A furnace casing needs its overheat switch held inside the side wall, sensing the hot side and resettable by a finger from outside; 300 brackets are needed a year. Taking as datum the point on the wall's inner face behind the reset boot, the wall has M3 screws from outside at 31 mm toward the front and 17 mm toward the rear, each 26 mm above and below. The switch has a flat base 20 mm across with two M3 screws 24 mm apart, fore and aft of its button, which stands 17 mm above the base and must end 1 mm short of the boot's diaphragm, itself 0.5 mm outside the datum; the air may pass 80 °C, a finger's push is the only load, and the metal must be earthed through its screws.

The switch has to stand off the wall, facing it, so its seat is a tongue parallel to the wall. The button is 17 long and needs 1 mm to a diaphragm 0.5 beyond the wall's face, so the seat lies 17.5 mm inside that face. The tongue's bare back looks toward the heater and passes its heat to the switch.

One piece of 1.5 mm sheet does it, laser cut and bent twice. The tongue is 36 wide and folds out of a window in the wall plate. Unfolded, it reaches about 10 mm past the plate's rear edge, so the window is open at that edge and the plate becomes a C round it.

I use galvanised sheet and leave it unpainted, so that the screws touch metal and earth it. All six holes are 4.2 mm for M3 clinch nuts, because 1.5 mm sheet holds no useful thread.

The part in OpenSCAD (millimetres):

```openscad
// Cutout bracket. A plate on the wall with a cranked tongue, which holds the cut-out's face toward the heater and its button toward the wall.
// x points out through the wall, y to the rear and z up; the brief's datum, on the wall's inner face behind the boot, is at (128.5, 45, 0).

$fn = 96;
SHEET = 1.5;  // casings; bends have an inside radius of one thickness unless another is named
CLINCH = 4.2;  // shank
BODY_W = 260;
BODY_D = 230;
SIDE = BODY_W / 2;
BACK = BODY_D / 2;
WALL_Y = [14, 62];  // screws of the cut-out's bracket
WALL_Z = 26;
CUTOUT_X = 111;
CUTOUT_Y = 45;
CUTOUT_PITCH = 24;
CUTOUT_TAB = 36;
CUTOUT_STEP = 24;
BOTH = [-1, 1];

wall = SIDE - SHEET;
rim = 7;

// A rectangle between limits.
module span(u0, u1, v0, v1) {
    translate([u0, v0]) square([u1 - u0, v1 - v0]);
}

// Points on an arc from angle a0 to angle a1.
function arc(centre, r, a0, a1, steps = $fn / 4) =
    [for (i = [0:steps]) let (a = a0 + (a1 - a0) * i / steps) centre + r * [cos(a), sin(a)]];

module plate() {
    translate([wall - SHEET, 0, 0]) rotate([90, 0, 90]) linear_extrude(SHEET)
        difference() {
            span(WALL_Y[0] - rim, WALL_Y[1] + rim, -WALL_Z - rim, WALL_Z + rim);
            span(CUTOUT_STEP - 3 * SHEET, BACK, -CUTOUT_TAB / 2 - SHEET, CUTOUT_TAB / 2 + SHEET);
        }
}

module tongue() {
    inside = SHEET;
    outside = inside + SHEET;
    top = CUTOUT_Y + CUTOUT_PITCH / 2 + rim;
    wall_bend = [wall - outside, CUTOUT_STEP - outside];
    cutout_bend = [CUTOUT_X + inside, CUTOUT_STEP + inside];
    linear_extrude(CUTOUT_TAB, center = true)
        polygon(concat(
            [[wall, WALL_Y[0]]],
            arc(wall_bend, outside, 0, 90),
            arc(cutout_bend, inside, 270, 180),
            [[CUTOUT_X, top], [CUTOUT_X - SHEET, top]],
            arc(cutout_bend, outside, 180, 270),
            arc(wall_bend, inside, 90, 0),
            [[wall - SHEET, WALL_Y[0]]]
        ));
}

module screw_hole() {
    rotate([0, 90, 0]) cylinder(d = CLINCH, h = 4 * SHEET, center = true);
}

difference() {
    union() {
        plate();
        tongue();
    }
    for (y = WALL_Y, s = BOTH)
        translate([wall, y, s * WALL_Z]) screw_hole();
    for (s = BOTH)
        translate([CUTOUT_X, CUTOUT_Y + s * CUTOUT_PITCH / 2, 0]) screw_hole();
}
```
